This rotating part turns a stream of farm chemical into droplets under a spraying drone, and 6,000 are needed a year. From the underside of the motor's housing, a 6 mm shaft reaches 8 mm down, with a flat 2.5 mm from its axis along its last 7 mm and an M3 thread in its end, and a fixed tube at 21.5 mm radius lets out up to 4 L/min at 1 mm below the housing, which is 58 mm across. The motor turns at 16,000 rpm and is rated at 0.3 N m, all of which may go into the liquid; the droplets must leave clear of the housing.

The motor sets the size. Liquid leaving at radius r asks 0.067 kg/s x r² x 1,676 rad/s, so 0.3 N m allows 52 mm. I take 50 mm, which needs 0.28 N m and throws the droplets well outside the housing.

The stream falls into a well, 4 mm below the disc's upper face. Twelve vanes there bring it up to speed. It then climbs the well's sloping side, spreads over the flat face and leaves at the edge. The vanes' tops stay 1 mm below the tube.

The rim runs at 84 m/s. Even as a free ring it would see 1,360 x 84² = 9.6 MPa, which PA6-GF30 bears easily, and the mould forms vanes and well at no extra work. The disc is 2 mm thick, with a rim turned down to 8 mm.

The hub's bore has a flat for the torque and 0.03 mm of clearance all round. The shoulder where the shaft's flat begins stops the hub 1 mm below the housing. An M3 screw with a 7 mm washer holds it from below; without the washer, a button head of 5.7 mm would not reach over the round edge of the 6.06 mm bore, and would hold the disc only by a sliver of 0.3 mm at the bore's flat.

The model, in CadQuery:

```python
"""Atomiser disc. The liquid falls into the well, where vanes bring it up to speed; it climbs the side and leaves over the rim.
The underside of the motor's housing lies at can_bottom, 240 mm below z = 0."""

import cadquery as cq

can_d = 58
can_bottom = -240
feed_r = 21.5
spinner_shaft = 6
disc_d, disc_top, disc_bottom, disc_vanes = 100, -242, -250, 12


def half_section(corners):
    """Radius and height of a round piece, for a revolve about z."""
    return cq.Workplane("XZ").polyline(corners).close()


disc_floor, shaft_flat = disc_top - 4, spinner_shaft / 2 - 0.5

vane = (
    half_section([(12, disc_floor), (feed_r + 3, disc_floor), (can_d / 2 + 1, disc_top), (15, disc_top)])
    .revolve(360, (0, 0, 0), (0, 1, 0))
    .intersect(
        cq.Workplane("XY", origin=(can_d / 4 + 4, 0, disc_floor))
        .rect(can_d / 2 + 4, 1.4)
        .extrude(5, taper=2)
    )
)

disc = half_section([
    (0, can_bottom - 1), (5, can_bottom - 1), (5.2, disc_floor), (feed_r + 3, disc_floor),
    (can_d / 2 + 1, disc_top), (disc_d / 2 - 0.2, disc_top), (disc_d / 2, disc_bottom),
    (disc_d / 2 - 2, disc_bottom), (disc_d / 2 - 2.3, disc_top - 2), (can_d / 2 + 2, disc_top - 2),
    (feed_r + 4, disc_floor - 2), (0, disc_floor - 2),
]).revolve(360, (0, 0, 0), (0, 1, 0))
for i in range(disc_vanes):
    disc = disc.union(vane.rotate((0, 0, 0), (0, 0, 1), i * 360 / disc_vanes))

shaft = (
    cq.Workplane("XY", origin=(0, 0, disc_floor - 2))
    .circle(spinner_shaft / 2 + 0.03)
    .extrude(10)
    .cut(
        cq.Workplane("XY", origin=(shaft_flat + 0.03, 0, disc_floor - 2))
        .box(2, 6, 10, centered=(False, True, False))
    )
)

result = disc.cut(shaft)
```
